An energy chain rises from a crane's carriage, arches over and goes down to a moving mast. Its standing end needs a support on the carriage deck.

Datum: the deck's top, in the plane of the chain's mounting face.
- Chain end link: four M8 threads at x ±60, 166.5 and 216.5 above the deck. The chain is 225 wide, and its middle lies 50 from the mounting face.
- Deck: two M10 threads at x ±60, 50 behind the mounting face.
- Cables enter the chain from below, so the space under it must stay open.
- Load: 300 N down through the chain's middle; in a buffer stop also 75 N square to the mounting face, 1.2 m above the deck.
- Indoors, dusty. 20 are needed a year.

The bracket joins an upright face to a flat deck, so one fold does it. At 20 a year that means S235 sheet, laser-cut, folded and powder-coated, with no tooling.

The worst moment at the fold is 300 x 0.05 + 75 x 1.2 = 105 N m. Sheet 5 thick and 200 wide has a section modulus of 833 mm³, so the stress is 126 MPa against a yield of 235. At 4 thick it would be 197, which leaves little for shocks. No ribs are needed.

The foot points away from the chain and is 85 deep, so the space below the chain stays open for cables and the M10 screws can be reached from above. The upright is 320 high and backs the chain for about 100 above its upper screws.

Holes are 9 for M8 and 11 for M10, which leaves room to line up the chain.

The model, in CadQuery:

```python
"""Lift chain bracket."""

import cadquery as cq

SIDES = (-1, 1)


def grid(xs, ys, at=(0, 0)):
    return [(at[0] + x, at[1] + y) for x in xs for y in ys]


def both(*sizes):
    return sorted(side * size for size in sizes for side in SIDES)


CLEAR = {4: 4.5, 6: 6.6, 8: 9, 10: 11, 12: 13.5, 16: 17.5, 20: 22, 36: 39}  # ISO 273, medium
CAP_T = 50
CAP_Z = 5810
CAP_TOP = CAP_Z + CAP_T
PAD_T = 50
LEVEL_GAP = 40
BEAM = 500
RUNWAY_Z = CAP_TOP + LEVEL_GAP + PAD_T
RUNWAY_TOP = RUNWAY_Z + BEAM
GUIDE_65_HEIGHT = 90
SEAT_T = 25
BED_T, CHOCK_T = 5, 3
RAIL_BASE = SEAT_T + BED_T
GUIDE_H = RAIL_BASE + GUIDE_65_HEIGHT + CHOCK_T
SADDLE_T = 30
SADDLE_Z = RUNWAY_TOP + GUIDE_H
SADDLE_TOP = SADDLE_Z + SADDLE_T
FOOT_T = 20
BRIDGE_Z = SADDLE_TOP + FOOT_T
BRIDGE_TOP = BRIDGE_Z + BEAM
LINK = 125
CHAIN_SCREWS = grid(both(25), both(60))
LIFT_LINKS = (31, 3)
BRACKET_T = 5
BRACKET_FOOT = 85
BRACKET_H = 320
BRACKET_SCREW_IN = 50
DECK_T = 30
DECK_Z = BRIDGE_TOP + GUIDE_H
DECK_TOP = DECK_Z + DECK_T
LIFT_BEND_Z = 7780
LIFT_CHAIN_FOOT = LIFT_BEND_Z - (LIFT_LINKS[1] - 0.5) * LINK
ANGLE_BRACKET_L, ANGLE_BRACKET_SCREWS = 200, grid(both(60), [-BRACKET_SCREW_IN])
ANGLE_BRACKET_CHAIN = [(x, LIFT_CHAIN_FOOT - DECK_TOP + z) for z, x in CHAIN_SCREWS]


def make_lift_chain_bracket():
    bracket = (
        cq.Workplane("YZ")
        .polyline(
            [
                (-BRACKET_FOOT, 0),
                (0, 0),
                (0, BRACKET_H),
                (-BRACKET_T, BRACKET_H),
                (-BRACKET_T, BRACKET_T),
                (-BRACKET_FOOT, BRACKET_T),
            ]
        )
        .close()
        .extrude(ANGLE_BRACKET_L / 2, both=True)
    )
    # bent at an inside radius of one thickness
    bracket = bracket.edges("|X and >Y and <Z").fillet(2 * BRACKET_T)
    bracket = bracket.edges(cq.selectors.NearestToPointSelector((0, -BRACKET_T, BRACKET_T))).fillet(BRACKET_T)

    foot_holes = cq.Workplane("XY").pushPoints(ANGLE_BRACKET_SCREWS).circle(CLEAR[10] / 2).extrude(BRACKET_T)
    chain_holes = cq.Workplane("XZ").pushPoints(ANGLE_BRACKET_CHAIN).circle(CLEAR[8] / 2).extrude(BRACKET_T)
    return bracket.cut(foot_holes).cut(chain_holes)


result = make_lift_chain_bracket()
```
